Two TO-247 transistors drive our 500 W ultrasonic generator, and this part cools them. They pass 4 A; at 0.5 ohm hot that is 4² × 0.5 = 8 W, plus switching losses still to be measured.

Heights are from the steel partition it stands on, depths from the plane that the transistors' insulating pads lie against, and lengths from the first transistor. The second is 35 mm further back. Their pads cover heights 15 to 50 mm. One M3 screw midway, at 34.5 mm, pulls a clamp bar against both.

The circuit board reaches 7 mm behind the pad plane, with its top at 10.4 mm. A baffle stands at depth 62.8 mm. A 60 mm fan, centred at height 56 and depth 30 mm, blows lengthwise; its screws end 85 mm behind the first transistor. A guide tube comes within 33.5 mm in front.

A 65 °C thermostat with an M3 lug must sense the metal and be reachable from above. 1,500 a year.

The air comes lengthwise, so the fins run lengthwise too, and the whole section can be one extruded profile in 6063, sawn to 105 mm and then drilled and tapped.

A 6 mm spine takes the transistors on its flat side. Six fins, 3 mm thick at 12 mm pitch, leave 9 mm channels and stand 63 mm high in all, about the fan's own height. Their faces come to 6 × 2 × 44 × 105 mm² = 0.055 m². At an assumed 20 W/m²K, 8 W warms them by about 7 K; this is to be tested.

The board's edge lies under the spine, so the spine starts at 15 mm, 4.6 mm above the board. The sink stands on an 8 mm leg set back to 11 mm, 4 mm clear of the board's edge. Two M4 threads in the leg take screws from below.

The clamp's hole goes through the spine between two fins, where drill and screw come out freely. The thermostat's M3 thread is in the spine's top.

The model, in OpenSCAD:

```openscad
// Heat sink. x is the depth from the pad plane and z the height above the partition;
// y runs back from the sink's front end, 25 mm in front of the first transistor.

$fn = 96;

SINK_L = 105;
SINK_W = 50;
SINK_SPINE = 6;
SINK_LEG = [11, 19];
SINK_LIFT = 15;
FINS = 6;
FIN_T = 3;
FIN_PITCH = 12;
SINK_TAP = [4, 0.7, 10];  // diameter, pitch, depth
SINK_FEET = [for (y = [15, SINK_L - 15]) [(SINK_LEG[0] + SINK_LEG[1]) / 2, y, 0]];
SINK_GUARD = [SINK_SPINE / 2, 40, SINK_LIFT + (FINS - 1) * FIN_PITCH + FIN_T];
GUARD_TAP = [3, 0.5, 6];
FET_YS = [25, 60];
FET_SCREW = [0, (FET_YS[0] + FET_YS[1]) / 2, 34.5];
DOWN = [180, 0, 0];
RIGHT = [0, 90, 0];
eps = 0.01;

module barrel(d, z0, z1) {
    translate([0, 0, z0])
        cylinder(d = d, h = z1 - z0);
}

// A blind thread along z, drilled three pitches deeper.
module tapped(tap) {
    d = tap[0];
    pitch = tap[1];
    depth = tap[2];
    barrel(d, -eps, depth);
    barrel(d - pitch, -eps, depth + 3 * pitch);
}

module sink_section() {
    translate([0, SINK_LIFT])
        square([SINK_SPINE, (FINS - 1) * FIN_PITCH + FIN_T]);
    for (n = [0 : FINS - 1])
        translate([0, SINK_LIFT + n * FIN_PITCH])
            square([SINK_W, FIN_T]);
    // the leg runs into the lowest fin
    translate([SINK_LEG[0], 0])
        square([SINK_LEG[1] - SINK_LEG[0], SINK_LIFT + eps]);
}

difference() {
    translate([0, SINK_L, 0])
        rotate([90, 0, 0])
            linear_extrude(SINK_L)
                sink_section();
    for (foot = SINK_FEET)
        translate(foot)
            tapped(SINK_TAP);
    translate(SINK_GUARD)
        rotate(DOWN)
            tapped(GUARD_TAP);
    translate(FET_SCREW)
        rotate(RIGHT)
            barrel(3, -eps, SINK_SPINE + eps);
}
```
